Students must see a robot's status colour from any side of its tool end. An LED strip, 4 mm wide, is wrapped around the tool axis to a diameter of 79.4 mm, its lamps facing outward, and sits in a 4.5 mm gap between two metal bodies that are both 82 mm in diameter. The bodies meet metal to metal inside the strip, and are screwed together only after the strip and its cover are in place. The part wanted here closes that gap, spreads the light and protects the strip from dust, splashes and light knocks. It may stand up to 1 mm proud of the metal. The strip gives off 1.2 W, the room is at 5 to 40 °C, and 1,500 are required annually.

The part must pass light yet spread it, so I choose opal polycarbonate. It also takes a knock better than acrylic. At 1,500 a year a plain ring doesn't need a mould; it is turned from tube.

The bore is 79.6 mm, which leaves 0.1 mm around the LED strip. The outside is 82.8 mm, so the wall is 1.6 mm and the ring stands 0.4 mm proud of the metal on each side. This small step lets some light leave along the arm as well as straight out. The outside is only 1.7 mm from the lamps, though. So close, the opal wall softens them but doesn't hide them if they are spaced much wider than that: they still show as brighter spots, in the right colour.

The width is 4.4 mm, 0.1 mm less than the gap between the two bodies. They hold the ring endwise, and it needs no screw, clip or groove. Its flat end faces give a sealant a clean surface against the metal.

A ring of the full 4.5 mm would have no play in the gap. One turned a few hundredths too wide would have to be squashed before the two bodies meet, and would take part of the force of their screws, and the sealant would have no room. At 4.4 mm, ±0.05 mm, the ring leaves 0.05 to 0.15 mm of a 4.5 mm gap for a neutral-cure silicone, shared between its two ends. A narrower gap would use that up, so I ask the designer of the two bodies to keep it at 4.5 to 4.6 mm. At the most, the silicone then has 0.25 mm to fill.

The section is a plain rectangle, so the ring can go on either way round.

CAD program (CadQuery, mm):

```python
"""Light ring. Z is the tool axis; z = 0 is the seam between wrist and tool end, 10.5 mm from the ring's gap, and the tool lies toward -z."""

import cadquery as cq

TOOL_R = 41
TOOL_COLLAR = 10.5
LIGHT_WIDTH = 4.5  # the gap
LIGHT_PLAY = 0.05  # at each end, for the sealant; the ring is 4.4 wide, +/-0.05
TOOL_NECK_R = 38.5
STRIP = 1.2

ring = (
    cq.Workplane("XY", origin=(0, 0, -TOOL_COLLAR - LIGHT_WIDTH + LIGHT_PLAY))
    .circle(TOOL_R + 0.4)
    .circle(TOOL_NECK_R + STRIP + 0.1)
    .extrude(LIGHT_WIDTH - 2 * LIGHT_PLAY)
)

result = ring
```
